- Keeps the rope on a hoist's drum; the same part serves both ends.
- Datum: drum axis and the flange's rope-side face; distances run away from the rope.
- Barrel: 54 mm across, stepping down at 0 to a neck of 48 mm diameter and 9 mm length.
- Rope: 6 mm, in three layers that reach 43.4 mm radius, under up to 6.1 kN.
- At one end, a fixed end plate shrouds the flange's lower half. Its rim there is 147.9 mm across inside and begins at 3 mm; its floor lies at 13 mm. The rope must not get between flange and rim.
- At the other end, the gear case stands at 16 mm.
- Turns at 40 rpm, in dusty workshops with splashing water.
- Two per hoist, 60,000 a year.

At this number, a disc of 4.76 mm S355 sheet is pierced, then dished in one stroke.

The flange is 145 mm across. That leaves a gap of 1.5 mm to the end plate's rim, too narrow for a 6 mm rope, and the edge stands 29 mm above the top layer.

A lip turns away from the rope and makes the dish 10 mm deep. It stiffens the edge, and the rope meets a round of 9.6 mm there instead of a sheared corner. The lip reaches 7 mm into the fixed rim and stays 3 mm off its floor. At the other end it clears the gear case by 6 mm.

The bore is 48.1 mm, 0.1 mm over the neck, so the flange slips on and seats against the barrel's shoulder. The neck stands out 4.2 mm behind the sheet, room for a 3 mm weld.

The face is whole from bore to lip, as nothing needs a window in it. One of 26 x 17 mm, centred 40 mm from the axis, would span radii of 31.5 to 48.5 mm: the second and third layers, at 32.2 to 43.4 mm, would lie against its sheared edges, and a slack turn of the 6 mm rope could push through it toward the end plate or the gear case.

The part in FreeCAD (millimetres):

```python
"""Drum flange. Pressed dish, its lip turned away from the rope, its face whole beside the layers. Origin on the drum axis, at the rope-side face; Z points toward the rope, so the brief's distances run along -Z."""

import FreeCAD as App
import Part
from FreeCAD import Vector

WELD_PLAY = 0.1
DRUM_FLANGE_R, DRUM_SHEET, DRUM_LIP, DRUM_LIP_BEND = 72.5, 4.76, 10, 4.8
HUB_D = 48


def pan_form(radius, depth, bend, sheet, inset=0):
    """The solid inside a drawn pan's outer or inner face; its floor lies on top."""
    form = Part.makeCylinder(radius - inset, depth - inset, Vector(0, 0, -depth))
    rim = [e for e in form.Edges if abs(e.CenterOfMass.z + inset) < 0.001]
    return form.makeFillet(bend + sheet - inset, rim)


def pressed_pan(radius, depth, bend, sheet):
    outside = pan_form(radius, depth, bend, sheet)
    return outside.cut(pan_form(radius, depth, bend, sheet, inset=sheet))


flange = pressed_pan(DRUM_FLANGE_R, DRUM_LIP, DRUM_LIP_BEND, DRUM_SHEET)

hub_hole = Part.makeCylinder((HUB_D + WELD_PLAY) / 2, DRUM_LIP, Vector(0, 0, -DRUM_LIP))

result = flange.cut(hub_hole)
Part.show(result)
```
